I need the plate that a life-size robot head stands on, 20 a year. Take the neck's axis as datum.

The neck is a 112 mm tube. Its foot has four M4 threads, 8 mm deep, on a 98 mm circle at 45° to the front, and two locating pegs, 4 mm across and 2.6 mm long, 51 mm to the left and right.

Some customers bolt the plate flat onto four M6 threads on a 100 mm square about the same axis. There it takes a push of 50 N, 212 mm above its underside. Others stand it loose on a desk, which it mustn't scratch. The head above weighs 0.9 kg and is top-heavy, so weight down here helps, up to 0.6 kg. Use is indoors.

Weight low down is wanted, so the plate is steel: π × 80² × 3 mm³ at 7.85 g/cm³ is 0.47 kg, where aluminium would give a third of that. It is laser-cut, which needs no tooling for 20 a year, then powder coated.

The M6 holes, 6.6 mm wide, lie 70.7 mm from the axis, well outside the neck, so a key reaches the bolts. A 160 mm disc leaves 6 mm of rim beyond them. The 50 N push loads each of the two front bolts with about 50 × 212 / 100 / 2 = 53 N.

The underside must lie flat when bolted. The four neck screws are therefore countersunk from below, 8.8 mm wide, and the 2.6 mm pegs end 0.4 mm short of the underside.

Eight 6 mm holes on a 141 mm circle take push-in rubber feet for desk use, one on each side of every M6 hole. The feet are pulled out before bolting down.

The model, in build123d:

```python
"""Base."""

import math
from build123d import *

CLEAR = {2: 2.4, 3: 3.4, 4: 4.5}  # clearance holes, by screw
FOOT_CIRCLE = 98
BASE_PEGS = [(-51, 0), (51, 0)]
BASE_D, BASE_T = 160, 3
BENCH_PITCH, BENCH_HOLE_D = 100, 6.6  # with the feet pulled out, four M6 clamp the flat underside to a bench, a torso or a 25 mm breadboard grid
BASE_HEAD_H = 2.2
BASE_HEAD_SUNK = 0.2
BASE_HOLE_D, BASE_SINK_D = 4.8, 4 + 2 * (BASE_HEAD_H + BASE_HEAD_SUNK)
FEET_CIRCLE = 141
FEET = 8
FOOT_STEM_D = 6
SIDES = (-1, 1)
UP = (Align.CENTER, Align.CENTER, Align.MIN)


def facing(point, normal):
    """A place whose z axis points out of a face."""
    return Plane(origin=point, z_dir=normal).location


def places(points, z, way=1):
    return [facing((x, y, z), (0, 0, way)) for x, y in points]


def corners(circle):
    """Four points on a pitch circle, on the diagonals."""
    reach = circle / 2 * math.sqrt(0.5)
    return [(x * reach, y * reach) for y in SIDES for x in SIDES]


BENCH_HOLES = [(x * BENCH_PITCH / 2, y * BENCH_PITCH / 2) for y in SIDES for x in SIDES]
FOOT_HOLES = [(spot.position.X, spot.position.Y) for spot in PolarLocations(FEET_CIRCLE / 2, FEET, 180 / FEET)]

with BuildPart() as base:
    Cylinder(BASE_D / 2, BASE_T, align=UP)
    with Locations(*places(corners(FOOT_CIRCLE), 0, -1)):
        CounterSinkHole(BASE_HOLE_D / 2, BASE_SINK_D / 2, counter_sink_angle=90)
    with Locations(*places(BASE_PEGS, BASE_T)):
        Hole(CLEAR[4] / 2)
    with Locations(*places(FOOT_HOLES, BASE_T)):
        Hole(FOOT_STEM_D / 2)
    with Locations(*places(BENCH_HOLES, BASE_T)):
        Hole(BENCH_HOLE_D / 2)

result = base.part
```
